One long wall of a food hopper, 600 x 450 mm inside at its rim, must lead the product down to a shaken tray. Measure from the middle of the rim's plane. The outlet, 334.5 mm down, is 200 mm wide and ends 235 mm to the rear. The front wall is upright, 300 mm forward, and its gate opening, 276 mm wide, begins 254.5 mm down. The rear wall slopes in from 300 mm at 147 mm down to 235 mm at the outlet. Past the gate the stream must stay narrower than 276 mm for another 85 mm. The hopper rests on a 30 mm square tube along each side, centred 243 mm from the middle, and is held by studs under the rim. All walls together carry 510 N. It is lifted off by hand for washing; 200 are needed a year.

The hopper is lifted off by hand, so I keep the wall to 1.2 mm stainless 304 and let the bends stiffen it. It is one laser-cut blank with four bends, and has no seam from rim to outlet.

The wall drops upright for 147 mm, which holds most of the volume. Then it slopes at 51 degrees to the gate's height, and at 65 degrees to the outlet, steepest where the channel is narrowest. The lowest strip runs on 85 mm past the front wall as a skirt. It keeps the stream together, and stiffens the wall's lower edge.

At the top the sheet turns out 45 mm and down 22 mm. The 30 mm tube fits in this hook with 1.8 mm to the wall, so the hopper finds its place before the nuts go on. The rear edge is cut to follow the sloping rear wall, corner to corner for welding.

The model, in FreeCAD:

```python
"""Hopper side front: the long wall at -y. The upright front wall, with the gate, lies toward -x."""

from math import atan2, degrees, tan

import FreeCAD as App
import Part
from FreeCAD import Vector

FRONT = -1
SHEET_T = 1.2
TRAY_FLOOR = 482.5
HOPPER_HALF = (300, 225)
HOPPER_RIM = 45
HOPPER_LIP = 22
HOPPER_TOP, HOPPER_KNEE = 820, 673
HOPPER_BOTTOM, OUTLET_HALF, OUTLET_BACK = TRAY_FLOOR + 3, 100, 235  # the walls run down to the tray, which is the hopper's floor; their valleys lie at 49 degrees and more
MOUTH_HALF, HOPPER_SKIRT_L = 138, 85  # the skirts stiffen the sides, and run on past the gate to keep the stream narrow as far as the tray's lip
WELD_GAP = 0.05
GATE_TRAVEL = 40
GATE_Z = HOPPER_BOTTOM + GATE_TRAVEL


def left_of(way):
    return Vector(-way.y, way.x, 0).normalize()


def folded(path, t, spans, radius=None):
    """Sheet that lies to the left of a path in the view, bent at each corner. spans: its half width, or for each leg the (from, to) across it at both ends."""
    radius = radius or t
    points = [Vector(x, y, 0) for x, y in path]
    ways = [(b - a).normalize() for a, b in zip(points, points[1:])]
    spans = spans if isinstance(spans, list) else [((-spans, spans),) * 2] * len(ways)
    turns = [0, *(atan2(u.cross(v).z, u.dot(v)) for u, v in zip(ways, ways[1:])), 0]
    radii = [radius + t if turn > 0 else -radius for turn in turns]
    setbacks = [r * tan(turn / 2) for r, turn in zip(radii, turns)]

    def edge(leg, run):
        share = run / (points[leg + 1] - points[leg]).Length
        return [points[leg] + ways[leg] * run + Vector(0, 0, a + (b - a) * share) for a, b in zip(*spans[leg])]

    pieces = []
    for k, way in enumerate(ways):
        start, end = edge(k, setbacks[k]), edge(k, (points[k + 1] - points[k]).Length - setbacks[k + 1])
        leg = Part.Face(Part.makePolygon(start + end[::-1] + start[:1]))
        pieces.append(leg.extrude(left_of(way) * t))
        if turns[k + 1]:
            onward = edge(k + 1, setbacks[k + 1])
            low, high = (Vector(end[0].x, end[0].y, z) for z in (max(end[0].z, onward[0].z), min(end[1].z, onward[1].z)))
            section = Part.Face(Part.makePolygon([low, high, high + left_of(way) * t, low + left_of(way) * t, low]))
            pieces.append(section.revolve(low + left_of(way) * radii[k + 1], Vector(0, 0, turns[k + 1]), abs(degrees(turns[k + 1]))))
    return pieces[0].multiFuse(pieces[1:]).removeSplitter()


KNEE_DROP, MOUTH_DROP, OUTLET_DROP = (z - HOPPER_TOP for z in (HOPPER_KNEE, GATE_Z + GATE_TRAVEL, HOPPER_BOTTOM))
MOUTH_BACK = OUTLET_BACK + (HOPPER_HALF[0] - OUTLET_BACK) * (MOUTH_DROP - OUTLET_DROP) / (KNEE_DROP - OUTLET_DROP)


def hopper_wall(out, half, mouth_out, mouth_span, skirted=False):
    """Lip, rim, upright and slope of a wall that stands so far out and is twice half long."""
    wall, mouth = ((start + WELD_GAP, end - WELD_GAP) for start, end in ((-half, half), mouth_span))
    skirt = tuple((-half - HOPPER_SKIRT_L, back - WELD_GAP) for back in (MOUTH_BACK, OUTLET_BACK))
    path = [(out + HOPPER_RIM, -HOPPER_LIP), (out + HOPPER_RIM, 0), (out, 0), (out, KNEE_DROP), (mouth_out, MOUTH_DROP)] + [(OUTLET_HALF, OUTLET_DROP)] * skirted
    return folded(path, SHEET_T, [(wall, wall)] * 3 + [(wall, mouth)] + [skirt] * skirted)


side = FRONT

wall = hopper_wall(HOPPER_HALF[1], HOPPER_HALF[0], MOUTH_HALF, (-HOPPER_HALF[0], MOUTH_BACK), skirted=True)
if side == FRONT:
    wall = wall.mirror(Vector(0, 0, 0), Vector(1, 0, 0))

# the view from +x: its x runs along y, its y along z
view = App.Placement(Vector(0, 0, 0), App.Rotation(Vector(1, 1, 1), 120))
result = wall.transformed(view.toMatrix())
Part.show(result)
```
